- A robot's wrist swings 120 degrees up and down in a fork. At each end of that travel this part cushions a slow touch, before metal meets metal.
- What lands on it: the wrist's round nose, a cylinder 65 mm across whose axis passes through the pivot. The cylinder ends 65 mm from the pivot.
- Where it stands: on a flat, sloping face in the fork's floor. Half a degree past the limit, the nose's axis is 37.4 mm above the middle of that face, lies across the fork's width direction, and is 2.5 degrees off parallel to the face, coming nearer to it away from the pivot.
- The middle of the contact is 59 mm from the pivot.
- The cheeks are 60 mm apart beside the face; further out, recesses in their edges, 67 mm apart, let the nose in. The face has two M3 threads, 43 mm apart across the fork, in metal 5.5 mm thick.
- Load: the drive can press with 51 N m.
- It must be renewable from outside, without stripping the joint.
- 3,000 a year, two per robot.

At 59 mm from the pivot, 51 N m presses with about 860 N. A flat pad would meet the round nose along a line, so I make a saddle. Its hollow has the nose's own 65 mm diameter and is placed where the nose lies half a degree past the limit, including the 2.5 degree lean. It is about 40 mm long and 12 wide. The nose ends about 1 mm short of its outer side, and the screw holes cut into its ends, so some 410 mm² carries the load, which brings the pressure down to some 2.1 MPa. In the middle, 4.8 mm of rubber remains.

The block is 54 mm long, which leaves 3 mm to each cheek, and 12 mm high at its ends. Two M3 button screws go through those ends. Their heads sit 3 mm above the base in holes of 6.3 mm, far below the nose.

The holes let the block in either way round. Turned round, its hollow leans 5 degrees off the nose, which then lands on one edge. So the long side away from the pivot has a half-round groove as a mark, 2 mm wide and 1 mm deep, down its middle from top to base. The groove lies just beyond the nose's end, and takes nothing from the area that carries the load.

NBR of 90 Shore A is stiff enough for this load in so thin a layer. The hollow, the groove and the stepped holes come straight from a shut mould, so the sides, the groove and the holes round the screw heads have 1 degree of draft.

The model, in CadQuery:

```python
"""J5 buffer. A saddle of 90 Shore A that fits the wrist's nose."""

import math
import cadquery as cq

FLANGE = 80
RANGE = {"J5": (-120, 120)}
LENGTH, WIDTH, HEIGHT = 54, 12, 12
SPAN = 43
M = 3
HEADS = 3
J5_BUFFER_AT = 10.5
J5_OVERRUN = 0.5
J5_MARK_D = 2  # of the half-round groove that shows which way round the buffer goes
FORK_ROOT = -58
FORK_FLARE = (24, 28)
RING_D = 65
THREAD = {3: (0.5, 3.4, 5.5, 2.5)}
DRAFT = math.tan(math.radians(1))


def front(z):
    """A place whose z points along the fork's x."""
    return cq.Location(cq.Plane(origin=(0, 0, z), xDir=(0, 1, 0), normal=(1, 0, 0)))


# On the fork, with x along the joint's axis
seat = cq.Location((FORK_ROOT, 0, FORK_FLARE[0]), (0, 1, 0), -FORK_FLARE[1]) * front(J5_BUFFER_AT)
wrist = cq.Location((0, 0, 0), (0, 1, 0), RANGE["J5"][0] - J5_OVERRUN)
nose = cq.Workplane(cq.Plane(seat.inverse * wrist * front(0))).circle(RING_D / 2).extrude(FLANGE)

head_r = M + 0.15
hole = (
    cq.Workplane("XZ")
    .polyline([
        (0, 0),
        (THREAD[M][1] / 2, 0),
        (THREAD[M][1] / 2, HEADS),
        (head_r, HEADS),
        (head_r + (HEIGHT - HEADS) * DRAFT, HEIGHT),
        (0, HEIGHT),
    ])
    .close()
    .revolve(360, (0, 0), (0, 1))
)

# The groove is on the side away from the pivot, beyond the nose's end
groove = (
    cq.Workplane("YZ", origin=(0, WIDTH / 2, 0))
    .polyline([(0, 0), (J5_MARK_D / 2, 0), (J5_MARK_D / 2 + HEIGHT * DRAFT, HEIGHT), (0, HEIGHT)])
    .close()
    .revolve(360, (0, 0), (0, 1))
)

buffer = (
    cq.Workplane("XY")
    .placeSketch(cq.Sketch().rect(LENGTH, WIDTH).vertices().fillet(1.5))
    .extrude(HEIGHT, taper=1)
    .cut(nose)
    .cut(hole.translate((-SPAN / 2, 0, 0)))
    .cut(hole.translate((SPAN / 2, 0, 0)))
    .cut(groove)
)

result = buffer
```
